The deck is the base plate of a vibrating toy lobster. It carries the motor module on top and eight upright limbs round its edge. Datum: the module's centre, x toward the tail, in mm.
- Legs meet the edge at (-23.5, ±33.5), (-6, ±38) and (12, ±33), pointing ±113, ±87 and ±51 degrees from +x; claws at (-38.5, ±38.5), ±131 degrees.
- Limbs are 1.8 thick. Their slots are 1.75 high, to grip 0.05 tight, and 13 long on legs, 10 on claws. The rear legs must stop with 4.5 of slot open.
- Each slot's lower jaw has a detent 2 long and 0.3 high, centred 9.5 (legs) or 6.5 (claws) from the slot's end.
- Four split pins, sprung for 4.3 holes, enter from below at (±11, ±6).
- Each leg brings 0.15 N; the module shakes with 1.7 N at 75 Hz.
- Children push limbs on and pull them off by hand.
- 30,000 a year, dry use.

The slots fix the thickness: 1.75 mm plus 0.05 mm of grip makes a 1.8 mm plate. I mould it in ABS, parted in the middle plane, so that both faces can carry rails without a slide.

Every limb gets a pair of rails on each face, 1.1 mm wide, 1.3 mm high and 10 mm long. They stand 1.9 mm apart, so they guide the 1.8 mm limb and leave the gripping to its slot. Between them a window of 2 by 1.9 mm takes the detent.

At the rear legs a bar joins the rails 8.5 mm in from the edge. The leg's root meets it with 4.5 mm of slot still open.

The edge is straight where a limb seats, and its rim is rounded by 0.4 mm to lead the slot on. The four pin holes are countersunk from below, where the pins enter. The nose has a saw-tooth outline.

The part in build123d (millimetres):

```python
"""Deck, top up; the origin lies under the module's centre, in the plate's middle plane."""

import math
from build123d import *

PLATE = 1.8  # deck, legs, claws and tail; a foot carries 0.15 N and yields at 3 to 4 N; sideways a leg yields at 7 N and a claw at about 12 N, but the free toy slides at 0.3 N
PLATE_EDGE = 0.4
RAIL_GAP = PLATE + 0.1  # the rails only guide
DETENT_L = 2
SOCKET_D = 4.3  # holes for the split pins, which spring against them
LEAD_IN = 0.4
LEG_STATIONS = [(-23.5, 33.5, 113, 0), (-6, 38, 87, 0), (12, 33, 51, 4.5)]
LEG_FACETS = [(-3.5, 7), (-5, 8), (-5, 7)]  # straight edge to each side of a leg
CLAW_STATION = (-38.5, 38.5, 131, 0)
TONGUE_W, TONGUE_L = 9.5, 16
NOSE_X = -64.5
SAW_TOOTH = [(-47, 9), (-51.5, 13.5)]
DECK_REAR = [(21, 22), (25, 13)]
DECK_END = (26.5, 5)
DECK_REAR_R, DECK_FRONT_R = 10, 1
RAIL_W, RAIL_H, RAIL_L = 1.1, 1.3, 10
MOUNT_PITCH = (22, 12)  # the module's four pins
LEG_SLOT = 13
LEG_DETENT = 9.5
CLAW_DETENT = 6.5


def beside(station, along, across):
    """A point of the deck, outward from a station and to its rear."""
    x, y, a = station[0], station[1], math.radians(station[2])
    return x + along * math.cos(a) + across * math.sin(a), y + along * math.sin(a) - across * math.cos(a)


def both_sides(stations):
    return [(x, side * y, side * angle, gap) for side in (-1, 1) for x, y, angle, gap in stations]


def faces_rim(part):
    flat = part.faces().filter_by(Plane.XY).group_by(Axis.Z)
    return [edge for face in (*flat[0], *flat[-1]) for edge in face.outer_wire().edges()]


half = [*SAW_TOOTH, beside(CLAW_STATION, -TONGUE_L, -TONGUE_W / 2), beside(CLAW_STATION, 0, -TONGUE_W / 2), beside(CLAW_STATION, 0, TONGUE_W / 2)]
half += [beside(station, 0, across) for station, facet in zip(LEG_STATIONS, LEG_FACETS) for across in facet] + [*DECK_REAR, DECK_END]
with BuildPart() as deck:
    with BuildSketch() as plan:
        Polygon((NOSE_X, 0), *[(x, -y) for x, y in half], *half[::-1], align=None)
        fillet(plan.vertices().filter_by(lambda v: v.X > LEG_STATIONS[0][0]), DECK_REAR_R)
        fillet(plan.vertices().filter_by(lambda v: v.X < LEG_STATIONS[0][0]), DECK_FRONT_R)
    extrude(amount=PLATE / 2, both=True)
    fillet(faces_rim(deck), PLATE_EDGE)
    with BuildSketch():  # a pair of rails on each face guides every limb
        for x, y, angle, gap in both_sides([*LEG_STATIONS, CLAW_STATION]):
            with Locations(Location((x, y), angle)):
                with Locations(*[(-RAIL_L / 2 - 0.5, side * (RAIL_GAP + RAIL_W) / 2) for side in (-1, 1)]):
                    SlotOverall(RAIL_L, RAIL_W)
                if gap:  # the rear legs stop short, against a bar
                    with Locations((gap - LEG_SLOT - RAIL_W / 2, 0)):
                        Rectangle(RAIL_W, RAIL_GAP + RAIL_W)
    extrude(amount=PLATE / 2 + RAIL_H, both=True)
    with BuildSketch():  # windows for the limbs' detents
        for stations, detent in ((LEG_STATIONS, LEG_DETENT), ([CLAW_STATION], CLAW_DETENT)):
            with Locations(*[Location((x, y), angle) * Pos(gap - detent, 0) for x, y, angle, gap in both_sides(stations)]):
                Rectangle(DETENT_L, RAIL_GAP)
    extrude(amount=PLATE, both=True, mode=Mode.SUBTRACT)
    with Locations(Location((0, 0, -PLATE / 2), (180, 0, 0))), GridLocations(*MOUNT_PITCH, 2, 2):
        CounterSinkHole(SOCKET_D / 2, SOCKET_D / 2 + LEAD_IN, counter_sink_angle=90)

result = deck.part
```
